Where a servo's lead leaves its housing, the wires must neither kink nor pull out. The lead is a PVC ribbon of three wires, 3.75 x 1.25 mm.

The datum is the housing's outer face on the ribbon's centreline. The wall is 1.0 mm thick. Its slot is 5.2 mm wide and ends 1.3 mm below the centreline, with 0.7 mm corners. The lead goes in from above, already set on a tongue that closes the slot 1.1 mm above the centreline. Inside, the space behind the wall is 6.1 mm wide, but 0.5 mm fillets narrow it to 5.2 mm at the wall itself; outside, 10 mm is free.

The servo is pushed through its mounting hole with the lead attached, so this part has to bend and spring back. It should also close the slot against dust. Users will pull on the lead. One goes on each of 50,000 leads a year.

A soft part that grips PVC suits TPE, moulded straight over the ribbon in a grade that bonds to it. The mould parts in the ribbon's plane.

The neck in the wall is 5.2 x 2.6 mm. The closed slot is only 2.4 mm high, so the neck is squeezed by 0.2 mm and fills it. Behind the wall a flange of 6.0 x 4.2 mm, 0.8 mm thick, takes a pull on the lead, so the solder joints do not. The fillets beside the slot press about 0.2 mm into the flange's front edges, which soft TPE takes.

Outside, the tail starts at 6.5 x 3.4 mm, wider than the slot, and covers its edges. It tapers over 6.4 mm to 5.0 x 2.5 mm, which makes it more flexible toward the end and spreads the ribbon's bend. At the mouth 0.6 mm of TPE still surrounds the wires.

The part in CadQuery (millimetres):

```python
"""Strain relief. Moulded on the lead. x = 0 is the case's outer face; the neck lies in the slot, and the flange behind the wall takes a pull on the lead."""

import cadquery as cq

WALL = 1.0
WIRE_D = 1.25
RELIEF_L, RELIEF_ROOT, RELIEF_MOUTH, RELIEF_R = 6.4, (6.5, 3.4), (5.0, 2.5), 0.7
RELIEF_NECK = (5.2, 2.6)
RELIEF_FLANGE = (6.0, 4.2)
RELIEF_FLANGE_T = 0.8
RIBBON = (3 * WIRE_D, WIRE_D)


def rounded(size):
    return cq.Sketch().rect(*size).vertices().fillet(RELIEF_R)


body = (
    cq.Workplane("YZ", origin=(-RELIEF_L, 0, 0))
    .placeSketch(
        rounded(RELIEF_MOUTH),
        rounded(RELIEF_ROOT).moved(cq.Location(cq.Vector(0, 0, RELIEF_L))),
    )
    .loft()
)
neck = cq.Workplane("YZ").placeSketch(rounded(RELIEF_NECK)).extrude(WALL)
flange = (
    cq.Workplane("YZ", origin=(WALL, 0, 0))
    .placeSketch(rounded(RELIEF_FLANGE))
    .extrude(RELIEF_FLANGE_T)
)
ribbon = cq.Workplane("YZ").slot2D(*RIBBON).extrude(RELIEF_L, both=True)

result = body.union(neck).union(flange).cut(ribbon)
```
